In a three-stage planetary gearhead, this part collects the torque of one stage and drives the next. Each gearhead has two, so we need 40,000 a year.

Datum: the plane where a 0.2 mm thrust washer bears on the part's front.
- Behind it, three planets, 3.5 mm wide, run from 2.6 to 6.1 mm. They turn on hardened pins, 3.01 mm (0/−0.002) by 6 mm, equally spaced on a 15.3 mm circle. The pins reach 6.0 mm behind the datum.
- In front, the part drives three 14-tooth planets, module 0.5, 20°, profile shift 0.32, on 7.65 mm centres. They lie 0.3 to 3.8 mm ahead. The next carrier's face is at 3.9 mm, and the washer's hole is 9.4 mm.
- The fixed 44-tooth ring around everything has a 21.6 mm tip circle.

The stage ratio is 3.75. Worst torque is 0.57 N m, fastest speed 2,130 rpm, in grease. No bearing supports the part; its planets centre it.

Disc and gear are pressed and sintered as one piece, which avoids a joint between them and gives finished teeth at 40,000 a year.

The ratio sets 44 / (3.75 − 1) = 16 teeth. Their 9 mm tip circle passes the washer. The gear is 3.6 mm long and stops 0.3 mm short of the next carrier. Each mesh carries 0.57 / (3 × 0.00408) = 47 N. With a form factor of 0.295, that is 47 / (3.3 × 0.5 × 0.295) = 97 MPa at the tooth root. Only the gear is hardened. Its front tooth ends are bevelled to slide into mesh, with a narrow land for the punch.

The disc is 21.3 mm across, leaving 0.15 mm to the ring so that it can float. Its 2.5 mm thickness holds the pins and leaves 3.5 mm of each for a planet.

The pin holes are ground to 3.00 mm ± 0.003 after hardening. With the metal round each hole taken as a ring 6 mm across, the nominal 0.01 mm press gives an estimated 350 MPa of hoop tension and 210 MPa of radial pressure. Together that is √(350² + 350 × 210 + 210²) = 490 MPa, against 450 at yield; the tightest fit, 0.013 mm, would come to 640. So the skin of the hole yields, at the tightest fit to a depth of about 0.4 mm in the 1.5 mm wall to the rim, and the metal outside it still grips the pin. Sintered steel stretches little: before the hole size is released, pins must be pressed into a few discs at the tightest fit and the walls checked for cracks. Countersinks start the pins.

The part in CadQuery (millimetres):

```python
"""Sun carrier. The carrier of one stage, with the sun of the next on its front."""

import math
import cadquery as cq

LEAD_IN = 0.3
SINTER_PRESS = 0.01
MODULE, PRESSURE_ANGLE, THINNING = 0.5, 20, 0.04  # each tooth is thinned for backlash
SUN_TEETH = 16
PLANETS = 3
PIN_CIRCLE = 15.3
FACE_WIDTH, END_PLAY = 3.5, 0.1
BEVEL_W = 0.5
BEVEL_LAND = 0.15
CARRIER_D = 21.3
CARRIER_T = 2.5
PIN_D = 3.01
WASHER_T = 0.2
SUN_L = WASHER_T + END_PLAY + FACE_WIDTH - 2 * END_PLAY


def rod(d, start, end):
    """A round feature on z."""
    return cq.Workplane("XY", origin=(0, 0, start)).circle(d / 2).extrude(end - start)


def polar(r, degrees):
    return r * math.cos(math.radians(degrees)), r * math.sin(math.radians(degrees))


def involute(angle):
    return math.tan(angle) - angle


def tooth_flank(teeth, shift, low, high, thinning, steps=5):
    """(radius, half angle of the tooth) along an involute flank."""
    rack = math.radians(PRESSURE_ANGLE)
    base = MODULE * teeth / 2 * math.cos(rack)
    at_base = (math.pi / 2 + 2 * shift * math.tan(rack) - thinning / MODULE) / teeth + involute(rack)
    radii = [max(low, base) + (high - max(low, base)) * (k / steps) ** 1.5 for k in range(steps + 1)]
    return [(r, math.degrees(at_base - involute(math.acos(min(base / r, 1))))) for r in radii]


def gear_outline(teeth, shift, turned):
    """A spur gear with rounded roots; a tooth stands at the angle turned."""
    pitch, tip, root = 360 / teeth, MODULE * (teeth / 2 + shift + 1), MODULE * (teeth / 2 + shift - 1.25)
    flank, low = tooth_flank(teeth, shift, root, tip, THINNING), root + 0.4 * MODULE
    outline = cq.Workplane("XY").moveTo(*polar(low, turned - flank[0][1]))
    for at in (turned + k * pitch for k in range(teeth)):
        rising, falling = [polar(r, at - a) for r, a in flank], [polar(r, at + a) for r, a in flank[::-1]]
        outline = (
            outline.lineTo(*rising[0])
            .spline(rising[1:], includeCurrent=True)
            .threePointArc(polar(tip, at), falling[0])
            .spline(falling[1:], includeCurrent=True)
            .lineTo(*polar(low, at + flank[0][1]))
            .threePointArc(polar(root, at + pitch / 2), polar(low, at + pitch - flank[0][1]))
        )
    return outline.close()


def sun_outline():
    return gear_outline(SUN_TEETH, 0, 180 / SUN_TEETH)


def bevel_teeth(teeth, shift, z, way):
    """The cutter that bevels the ends of the teeth in the face at z, which looks up (1) or down (-1). The bevel ends in a land, for the punch."""
    land = MODULE * (teeth / 2 + shift + 1) - BEVEL_LAND
    return (
        cq.Workplane("XZ")
        .polyline([(land - BEVEL_W, z), (land, z - way * LEAD_IN), (land + 1, z - way * LEAD_IN), (land + 1, z)])
        .close()
        .revolve(360, (0, 0, 0), (0, 1, 0))
    )


def pin_holes(body, press):
    return (
        body.faces(">Z")
        .workplane(origin=(0, 0, CARRIER_T))
        .polarArray(PIN_CIRCLE / 2, 0, 360, PLANETS)
        .cskHole(PIN_D - press, PIN_D + 2 * LEAD_IN, 90, CARRIER_T)
    )


drilled = True

carrier = (
    sun_outline()
    .extrude(-SUN_L)
    .cut(bevel_teeth(SUN_TEETH, 0, -SUN_L, -1))
    .union(rod(CARRIER_D, 0, CARRIER_T))
)
if drilled:
    carrier = pin_holes(carrier, SINTER_PRESS)

result = carrier
```
